Two people lean on this crosspiece, which joins the tops of the two back posts of a folding garden bench.

- The posts' inner faces are 956 mm apart.
- Each post has a round-ended mortise 54 × 10 mm, 18 mm deep, with its long side along the post. Heights below are from the mortise's centre.
- The post's straight part ends 32 mm above that centre. There its 40 mm width begins to round off, and the post ends at 52 mm.
- Room: up to 100 mm above the centre and 100 mm below.
- Load: 400 N backwards, spread along the length.
- Bare backs and arms touch it. It stays outdoors all year and is never refinished.
- Quantity: 3,000 a year.

The board has to be wide enough for a back, yet its ends must land on posts that round off just above the joint. I make it 88 mm wide, from 31 mm below the mortise centre to 57 mm above. A scallop of 100 mm radius takes each top corner down to 31 mm over the last 62 mm. The shoulder is then 62 mm wide and sits wholly on the straight part of the post.

Teak, 16 mm thick, needs no finish outdoors. The load gives 400 × 956/8 = 48 N m, and on a section modulus of about 3,700 mm³ that is 13 MPa, far below teak's 90.

The board is moulded, sawn, scalloped on the router and tenoned. The tenons are 53.9 × 9.9 × 17 mm, which leaves room for glue. Long edges are rounded 4 mm and the scallop peaks 15 mm, for comfort. The shoulder edges stay square so that the joint closes tight.

The model, in CadQuery:

```python
"""Backrest."""

import cadquery as cq

WIDTH = 1000                        # over the legs
BAR_T = 22
BOARD_T = 16
LEG_SPAN = WIDTH - 2 * BAR_T
TENON_L, GLUE = 17, 0.1             # the room for glue comes off the tenon
BACK_MORTISE = (54, 10)
BACK_W, BACK_END_W, BACK_R = 88, 62, 4
SCALLOP_L, SCALLOP_R, PEAK_R = 62, 100, 15


def backrest_outline():
    end, low = LEG_SPAN / 2, -BACK_END_W / 2
    peak, top = end - SCALLOP_L, low + BACK_W
    return (
        cq.Workplane("XY", origin=(0, 0, -BOARD_T / 2))
        .moveTo(-end, low)
        .lineTo(end, low)
        .lineTo(end, -low)
        .radiusArc((peak, top), SCALLOP_R)
        .lineTo(-peak, top)
        .radiusArc((-end, -low), SCALLOP_R)
        .close()
    )


tenon_end = LEG_SPAN / 2 + TENON_L
tenons = (
    cq.Workplane("YZ", origin=(-tenon_end, 0, 0))
    .slot2D(*(size - GLUE for size in BACK_MORTISE))
    .extrude(2 * tenon_end)
)

back = (
    backrest_outline()
    .extrude(BOARD_T)
    .edges("|Z and >Y")
    .fillet(PEAK_R)
    .faces("|Z")
    .edges("not(<X or >X)")         # all but the shoulders
    .fillet(BACK_R)
    .union(tenons)
)

result = back
```
